Each arm of a spraying multicopter folds at a locked joint. Design its outer half. 800 a year; mist and dust.

Datum: arm axis abreast of the hinge pin; x outward, y toward the pin, z up, mm.
- Vertical 6 mm pin at y = 29.5; folds 0 to 130 degrees, with a stop at each end.
- Inner half: a half shell at y < 0 out to x = 32; an end face at x = 0 for y > 0; two ears with a gap from z = −6 to 6.2, and a flat at y = 22 between them.
- Carbon tube, 35 outside, starts at x = 36. A vertical 4 mm hole at x = 70.2 takes headed pins.
- Lock sleeve: 1 in 10 cone, 44 across at x = 10, then M42 x 2. It opens outward until its end reaches x = 68, where it must stop.
- A 10 mm harness passes inside.
- Rotor: 120 N upward at x = 395.

The lift puts 120 x 0.395 = 47 N m through the locked joint. I start from a 6061-T6 extrusion, a ring with a rib, so the ear needs no milling from a thick block; socket, cone and thread are then turned on one axis.

At y > 0 a half shell fills the space beside the inner half's. Its end face at x = 0 is the open stop. At the thread's core, about 39.5 mm over a 31 mm bore, that half has a section modulus of 1,880 mm³: 25 MPa.

The ear is 12 mm thick, 0.2 less than its gap. A heel on it meets the flat at y = 22 after 130 degrees.

The socket is bored 35.1 mm, which leaves a film for adhesive, and runs to x = 84, 48 mm of bond. Pins through it at x = 70.2 clock the tube, and their heads stop the opened sleeve. The inner edge at x = 0 has a 1 mm chamfer, because the harness slides over it.

The model, in CadQuery:

```python
"""Fold knuckle."""

import math
import cadquery as cq

ARM_D = 35
BOND = 0.1  # play in a bonded socket
FOLD_PIN = 29.5
FOLD_BAND = 44
FOLD_SOCKET = 40
FOLD_BORE = 31
FOLD_THREAD = 42
FOLD_TAPER = 10  # 1 in 10 on the diameter of shells and sleeve: it draws them together and locks itself
FOLD_SEAT = 10
FOLD_RIB = 15
FOLD_PIN_D = 6
HOLE_COAT = 0.01
FOLD_EAR = 7
FOLD_LEAF = 6
FOLD_HEEL = 9
FOLD_RIB_TOP = 42.5  # of the extrusion
FOLD_ANGLE = 130  # each motor then lies beside the next arm's fold, in a square of 700
TONGUE_PLAY = 0.3
FOLD_CLEAR = FOLD_BAND / 2 + 0.8  # underside of the ears
FOLD_TONGUE = 32
KNUCKLE_FLOOR, KNUCKLE_THREAD, KNUCKLE_END = 36, 64, 84
SPOT_D, SPOT_Z = 9, 19.3
SLEEVE_L = 34
SLEEVE_X = FOLD_SEAT + 2  # it seats on the cone, short of the shoulder
SLEEVE_TRAVEL = 22
KEY_D = 4  # pins that clock the tubes; their holes at the fold have no play
KNUCKLE_PIN = SLEEVE_X + SLEEVE_L + SLEEVE_TRAVEL + 2.2  # its head stops the opened sleeve


def turned(x, y, angle):
    a = math.radians(angle)
    return x * math.cos(a) - y * math.sin(a), x * math.sin(a) + y * math.cos(a)


def key_holes(x):
    """Through both walls of a fold half's socket."""
    holes = cq.Workplane("XY")
    for way in (1, -1):
        holes = holes.union(cq.Workplane("XY", origin=(x, 0, way * SPOT_Z)).circle(KEY_D / 2).extrude(-way * 3))
    return holes


def block(xs, ys, zs):
    size = [abs(b - a) for a, b in (xs, ys, zs)]
    return cq.Workplane("XY").box(*size).translate((sum(xs) / 2, sum(ys) / 2, sum(zs) / 2))


def fold_extrusion(start, end):
    """The extruded section from which both fold halves are cut: a ring with a rib for the ears."""
    plane = cq.Workplane("YZ", origin=(start, 0, 0))
    rib = plane.center(FOLD_RIB_TOP / 2, 0).rect(FOLD_RIB_TOP, 2 * FOLD_RIB).extrude(end - start)
    return (
        plane.circle(FOLD_BAND / 2).extrude(end - start)
        .union(rib)
        .edges("|X").edges("<Y").fillet(2)
        .cut(plane.circle(FOLD_BORE / 2 - 1.5).extrude(end - start))
    )


SOCKET_BORE = ARM_D + BOND
FOLD_CONE = [(FOLD_SEAT + FOLD_TAPER * (FOLD_BAND - FOLD_THREAD), FOLD_THREAD), (FOLD_SEAT, FOLD_BAND)]
KNUCKLE_START = FOLD_BAND / 2 - FOLD_PIN
KNUCKLE_SOCKET = [(KNUCKLE_END, FOLD_SOCKET - 2.6), (KNUCKLE_END - 3, FOLD_SOCKET - 0.6), (KNUCKLE_THREAD + 1.3, FOLD_SOCKET - 0.6), (KNUCKLE_THREAD, FOLD_THREAD), *FOLD_CONE]
KNUCKLE_BORE = [(KNUCKLE_END, SOCKET_BORE + 1), (KNUCKLE_END - 0.5, SOCKET_BORE), (KNUCKLE_FLOOR, SOCKET_BORE), (KNUCKLE_FLOOR, FOLD_BORE), (KNUCKLE_START, FOLD_BORE)]


def make_fold_knuckle():
    """The outer half: one ear with a heel that stops the fold, a half shell, and a socket that is threaded outside."""
    big, stop = 100, FOLD_PIN - FOLD_BAND / 2
    heel = [turned(x, y, 270 - FOLD_ANGLE) for x, y in ((3, -FOLD_HEEL), (stop, -FOLD_HEEL), (stop, -3), (FOLD_EAR, 0), (0, 0))]
    heel = [(x, FOLD_PIN + y) for x, y in heel]

    # points are (place along the axis, diameter)
    section = [*KNUCKLE_SOCKET, (FOLD_SEAT, big), (KNUCKLE_START, big), *KNUCKLE_BORE[::-1]]
    turning = cq.Workplane("XY").polyline([(s, d / 2) for s, d in section]).close().revolve(360, (0, 0, 0), (1, 0, 0))
    knuckle = fold_extrusion(KNUCKLE_START, KNUCKLE_END).intersect(turning)

    knuckle = knuckle.cut(block((-big, FOLD_TONGUE + TONGUE_PLAY), (-big, 0), (-big, big)))  # the root's half
    knuckle = knuckle.cut(block((-big, 0), (-big, FOLD_CLEAR), (-big, big)))
    for way in (1, -1):
        knuckle = knuckle.cut(block((-big, big), (FOLD_BAND / 2, big), (way * FOLD_LEAF, way * big)))  # room for the root's ears

    # outline of the ear
    ear = cq.Workplane("XY").center(0, FOLD_PIN).circle(FOLD_EAR).extrude(big, both=True)
    web = cq.Workplane("XY").polyline([(0, 0), (FOLD_SEAT, 0), (FOLD_SEAT, FOLD_PIN), *heel]).close().extrude(big, both=True)
    waste = block((-big / 2, big / 2), (FOLD_BAND / 2, FOLD_BAND / 2 + big), (-big, big)).cut(ear).cut(web)
    knuckle = knuckle.cut(waste)

    # the harness slides over this edge
    knuckle = knuckle.cut(cq.Workplane(obj=cq.Solid.makeCone(FOLD_BORE / 2 + 1, FOLD_BORE / 2, 1, cq.Vector(0, 0, 0), cq.Vector(1, 0, 0))))

    for way in (1, -1):
        knuckle = knuckle.cut(block((KNUCKLE_PIN - SPOT_D / 2, KNUCKLE_PIN + SPOT_D / 2), (-10, 10), (way * SPOT_Z, way * 25)))
    pin_hole = cq.Workplane("XY", origin=(0, FOLD_PIN, -FOLD_LEAF)).circle((FOLD_PIN_D + HOLE_COAT) / 2).extrude(2 * FOLD_LEAF)
    return knuckle.cut(key_holes(KNUCKLE_PIN)).cut(pin_hole)


result = make_fold_knuckle()
```
